- A glowing ring round a robot's head that shows its state from every side. It also separates the head's base from its cap.
- Datum: the middle of the base's top face; x right, y forward, mm.
- Base and cap: both 305 x 240, corners 4.
- Four M4 screws pass from cap to base at (±135, ±65) and clamp the stack.
- Lamp board inside: 236 x 30, centred at (0, -87), 3 above the base.
- A camera bracket inside, of sheet metal, spans x -76 to 94, reaches y 95 and stands taller than the ring.
- The cameras' undersides stand 15.5 above the base. The cap's windows start at its lower face and leave the cameras 0.5 of play below and above.
- Wiped with disinfectant.
- 50 a year.

The cameras stand on the base but look out through the cap, so this ring's thickness decides whether they line up. It has to be 15 mm, with only 0.5 mm to spare. Cast acrylic sheet varies by more than I care to risk, so the ring is faced to thickness before its outline is cut.

Opal acrylic spreads the light of the board along the rear and both sides. At the front the camera bracket stands in the way, and that board alone would leave about 170 mm with only stray light. So the front has LEDs of its own. Nothing in the gap ahead of the bracket can carry them, so they stand in a groove in the ring's underside, 4 mm wide and 11 mm deep, which the base closes. I've asked the lamp board's designer for a second board to suit: 170 x 10 mm, 3 mm thick with its LEDs, which shine forward, 6 mm apart and dimmed to match the sides. Foam tape on its back holds it in the groove, and its two wires leave through a notch into the opening. The opening is 252 x 210 mm. It clears the lamp board by 8 mm at each end and 3 mm behind, and the camera bracket by 10 mm. That leaves walls of 26.5 mm at the sides, wide enough for the four 4.5 mm screw holes, and 15 mm at front and rear. At the front the groove leaves 8 mm of acrylic ahead of the LEDs, 3 mm behind their board and 4 mm above it.

The screws squeeze the ring between two flat faces, so it needs no glue and no threads that could crack. Milling needs no tool of its own at this number, and a polish clears the cutter marks. Both leave stress in the acrylic, and alcohol crazes it where it is stressed. So the ring is annealed after the polish, and the robot's manual must allow only alcohol-free disinfectant on it.

CAD program (build123d, mm):

```python
"""Light band."""

from build123d import *

HEAD = (305, 240)
HEAD_R = 4
BAND_H = 15
POCKET_R = 10
BAND_WINDOW = (252, 210)
CAP_SCREWS = (270, 130)
LED_GROOVE, LED_GROOVE_DEEP = (176, 4), 11  # for the front's own LED board, 170 x 10
LED_GROOVE_AT = (9, 110)  # ahead of the camera bracket, which shades the front
WIRE_NOTCH_W, WIRE_NOTCH_X = 6, 90
CLEAR = {3: 3.4, 4: 4.5, 5: 5.5, 6: 6.6, 8: 9, 10: 10.5}
SIDES = (-1, 1)


def grid(pitches, x=0, y=0):
    return [(x + u * pitches[0] / 2, y + v * pitches[1] / 2) for u in SIDES for v in SIDES]


with BuildPart() as band:
    with BuildSketch():
        RectangleRounded(*HEAD, HEAD_R)
        RectangleRounded(*BAND_WINDOW, POCKET_R, mode=Mode.SUBTRACT)
    extrude(amount=BAND_H)
    with Locations(*grid(CAP_SCREWS)):
        Hole(CLEAR[4] / 2)
    with BuildSketch():  # in the underside, so that the base closes it
        with Locations(LED_GROOVE_AT):
            SlotOverall(*LED_GROOVE)
        with Locations((WIRE_NOTCH_X, LED_GROOVE_AT[1])):  # lets the board's wires into the opening
            Rectangle(WIRE_NOTCH_W, 10, align=(Align.CENTER, Align.MAX))
    extrude(amount=LED_GROOVE_DEEP, mode=Mode.SUBTRACT)

result = band.part
```
